- Gives shape to the padded waist belt of a powered walking aid, between its outer cloth and its foam.
- Datum: the lower of two M3 screws at the belt's front end, lengths running back along the middle of the belt's 5 mm foam. The second screw is 28 mm above it.
- Battery holder: four M3 screws, at 266 and 294 mm along, 6.5 and 40 mm up.
- Cable: 5 mm, leaving through the belt's lower edge at 307 mm.
- The belt follows the body from the left of the belly round the back, in bends of 55 to 150 mm radius. Its far end slides under a strap on the right.
- Load: a battery unit of about 0.4 kg, and up to 7 N m that pitches the front end up or down, shared with the housing's own padding.
- Must bend freely round the waist; sweat.
- 2,000 a year.

The sheet has to be limp one way and stiff the other: it wraps the waist, yet should not fold downward under the battery. A thin, tall strip does that while the belt holds it against the body. I take polypropylene 0.5 mm thick, which bends many times without cracking and is not harmed by sweat.

It runs the belt's full length, 566 mm along the foam's middle. The sheet lies 2.75 mm outside that line, so round 249° of bends it is 12 mm longer: 578 mm laid flat. It is about 54 mm high at its narrowest, over the cable's notch. If it carried the whole 7 N m in its own plane, the stress would be 7,000 / (0.5 x 54² / 6) = 29 MPa. That is close to the yield of polypropylene, but a strip this thin buckles sideways long before. Straight and standing free over the 271 mm from the front screws to the holder, with moduli of 1,400 and 500 MPa, it would do so at π / 271 × √(1,400 × 54 × 0.5³ / 12 × 500 × 54 × 0.5³ / 3) = 11 N mm, or 0.01 N m. Only the body, the foam and the belt's pull keep it upright, so the housing's padding must take nearly all of the 7 N m, and the belt must be worn snug to carry the battery. I accept this for the sake of comfort and will test it.

The outline dips at the front to meet the screws and rises over the hip. Six 3.4 mm holes pass the screws. A 5.5 mm notch in the lower edge lets the cable bend out. It is cut flat on a steel-rule die and curved over a form. The die is laid out by the sheet's own length: from the datum, the holder's holes lie at 271 and 299 mm and the notch at 312 mm.

CAD program (FreeCAD, mm):

```python
"""Belt stiffener, curved as worn: x runs to the wearer's back, y to the right, z up from the hip axis.

The brief's datum, the lower front screw, is at x 57.5, y -111.8, z 5; in the flat pattern it is 37.3 along and 5 up.
The pattern's lengths are counted on the foam's middle, so the sheet itself is longer when laid flat.
"""

import math
import FreeCAD as App
import Part
from FreeCAD import Vector

BELLY_X, BELLY_FLAT = 30, 42
BELLY_BEND, BELLY_LAND, BELLY_TIP = (-36, 110), 16, (-24, 60)
CLAMP_Z, CLAMP_PITCH = 19, 28
CABLE_D = 5
FOAM_T = 5
STIFFENER_T = 0.5
COVER_CLOTH_T = 0.5
WEAR_PATCH = (40, 42, 1.5)
HOLDER_BARS_Z = (11.5, 45)
CLEAR = {2: 2.4, 2.5: 2.9, 3: 3.4, 4: 4.5}


def sin(degrees):
    return math.sin(math.radians(degrees))


def cos(degrees):
    return math.cos(math.radians(degrees))


def rounded_polygon(corners):
    """A face through corners (x, y, radius)."""
    points = [Vector(x, y, 0) for x, y, _ in corners]
    bends = []
    for i, (p, corner) in enumerate(zip(points, corners)):
        radius = corner[2]
        back = (points[i - 1] - p).normalize()
        ahead = (points[(i + 1) % len(points)] - p).normalize()
        half = back.getAngle(ahead) / 2
        reach = radius / math.tan(half)
        middle = (back + ahead).normalize() * (radius / math.sin(half) - radius)
        bends.append((p + back * reach, p + middle, p + ahead * reach))
    edges = []
    for i, (start, middle, end) in enumerate(bends):
        if corners[i][2]:
            edges.append(Part.Arc(start, middle, end).toShape())
        edges.append(Part.makeLine(end, bends[(i + 1) % len(bends)][0]))
    return Part.Face(Part.Wire(edges))


class Track:
    """A line seen from above, of straights (length) and arcs (angle, radius), that a wall or a strap follows. Left is positive."""

    def __init__(self, start, heading, steps):
        self.legs, self.length = [], 0
        x, y = start
        for step in steps:
            angle, radius = step if isinstance(step, tuple) else (0, 0)
            length = abs(math.radians(angle)) * radius if angle else step
            self.legs.append((self.length, length, x, y, heading, angle))
            self.length += length
            x, y, heading = self.at(self.length)

    def at(self, s, left=0.0):
        begin, length, x, y, heading, angle = next((leg for leg in self.legs if s <= leg[0] + leg[1]), self.legs[-1])
        turn = angle * (s - begin) / length
        chord = 2 * length / math.radians(angle) * sin(turn / 2) if angle else s - begin
        x, y, heading = x + chord * cos(heading + turn / 2), y + chord * sin(heading + turn / 2), heading + turn
        return x - left * sin(heading), y + left * cos(heading), heading

    def point(self, s, left, z):
        x, y, _ = self.at(s, left)
        return Vector(x, y, z)

    def edges(self, left, z):
        edges = []
        for begin, length, *_, angle in self.legs:
            start, middle, end = [self.point(begin + length * t, left, z) for t in (0, 0.5, 1)]
            edges.append(Part.Arc(start, middle, end).toShape() if angle else Part.makeLine(start, end))
        return edges

    def wall(self, a, b, z0, z1):
        """The wall between the offsets a and b."""
        near, far = [Part.makeLine(self.point(s, a, z0), self.point(s, b, z0)) for s in (0, self.length)]
        outline = Part.Wire(self.edges(a, z0) + [far] + self.edges(b, z0)[::-1] + [near])
        return Part.Face(outline).extrude(Vector(0, 0, z1 - z0))

    def wrap(self, flat, a, b):
        """A flat pattern (length along the track, height) laid on the wall between the offsets a and b."""
        box = flat.BoundBox

        def knife(wire):
            faces = []
            for edge in wire.Edges:
                first, last = edge.ParameterRange

                def spots_on(count):
                    return [edge.valueAt(first + (last - first) * k / count) for k in range(count + 1)]

                headings = [self.at(p.x)[2] for p in spots_on(20)]
                turn = sum(abs(h1 - h0) for h0, h1 in zip(headings, headings[1:]))
                count = int(max(8, edge.Length / 6, turn / 2.5))
                spots = spots_on(count)
                sides = []
                for left in (a - 0.15, b + 0.15):
                    side = Part.BSplineCurve()
                    side.interpolate(Points=[self.point(p.x, left, p.y) for p in spots], Parameters=[float(k) for k in range(count + 1)])
                    sides.append(side)
                faces.append(sides[0].makeRuledSurface(sides[1]).toShape())
            if len(faces) == 1:
                return faces[0]
            shell = Part.makeCompound(faces)
            shell.sewShape()
            return shell

        def split(solid, wire):
            return solid.generalFuse([knife(wire)])[0].Solids

        outer = flat.OuterWire
        cloth = min(split(self.wall(a, b, box.YMin - 5, box.YMax + 5), outer), key=lambda s: s.BoundBox.ZLength)
        for hole in flat.Wires:
            if not hole.isSame(outer):
                cloth = max(split(cloth, hole), key=lambda s: s.Volume)
        return cloth


BELLY = Track((BELLY_X, 0), 90, [BELLY_FLAT, BELLY_BEND, BELLY_LAND, BELLY_TIP, 45])  # right half of the housing's wall at the belly, seen from above; the belt starts on its mirror image
STIFFENER_AT = -FOAM_T / 2 - STIFFENER_T
CLOTH_AT = STIFFENER_AT - COVER_CLOTH_T
STAND_OFF = WEAR_PATCH[2] - CLOTH_AT
LEAD_IN = 16  # degrees of the belly's bend that the belt covers
_x, _y, _heading = BELLY.at(BELLY.legs[2][0] - math.radians(LEAD_IN) * BELLY_BEND[1], -STAND_OFF)
BELT_LINE = Track((_x, -_y), -_heading, [(LEAD_IN, BELLY_BEND[1] - STAND_OFF), BELLY_LAND, (-BELLY_TIP[0], BELLY_TIP[1] - STAND_OFF), 8, (34, 84.5), 8, (60, 149.5), 58, (60, 112.5), 6, (62, 97.5)])
BELT_CLAMP_S = BELT_LINE.legs[1][0] + BELLY_LAND / 2
HOLDER_S = BELT_LINE.legs[7][0] + BELT_LINE.legs[7][1] / 2 - 3
BELT_END = 570
BELT_OUTLINE = [(4, -21, 14), (52, -11, 0), (92, 4, 90), (250, -2, 900), (BELT_END, 2, 26), (BELT_END, 62.5, 28), (330, 56.5, 2500), (82, 62.5, 90), (4, 44, 14)]
CABLE_EXIT, CHANNEL = 27, CABLE_D + 0.5  # from the holder's middle
CLAMP_HOLES = [(BELT_CLAMP_S, CLAMP_Z + k * CLAMP_PITCH / 2) for k in (-1, 1)] + [(HOLDER_S + k * CLAMP_PITCH / 2, z) for k in (-1, 1) for z in HOLDER_BARS_Z]


def belt_skin_flat():
    """Cover and stiffener: holes for the screws, and a notch where the cable bends out."""
    holes = [Part.Face(Part.Wire(Part.makeCircle(CLEAR[3] / 2, Vector(x, y, 0)))) for x, y in CLAMP_HOLES]
    x, y = HOLDER_S + CABLE_EXIT, -2
    notch = rounded_polygon([(x + i * CHANNEL / 2, y + j * 5, 2) for i, j in ((-1, -1), (1, -1), (1, 1), (-1, 1))])
    return rounded_polygon(BELT_OUTLINE).cut(holes + [notch]).Faces[0]


result = BELT_LINE.wrap(belt_skin_flat(), STIFFENER_AT, -FOAM_T / 2)
Part.show(result)
```
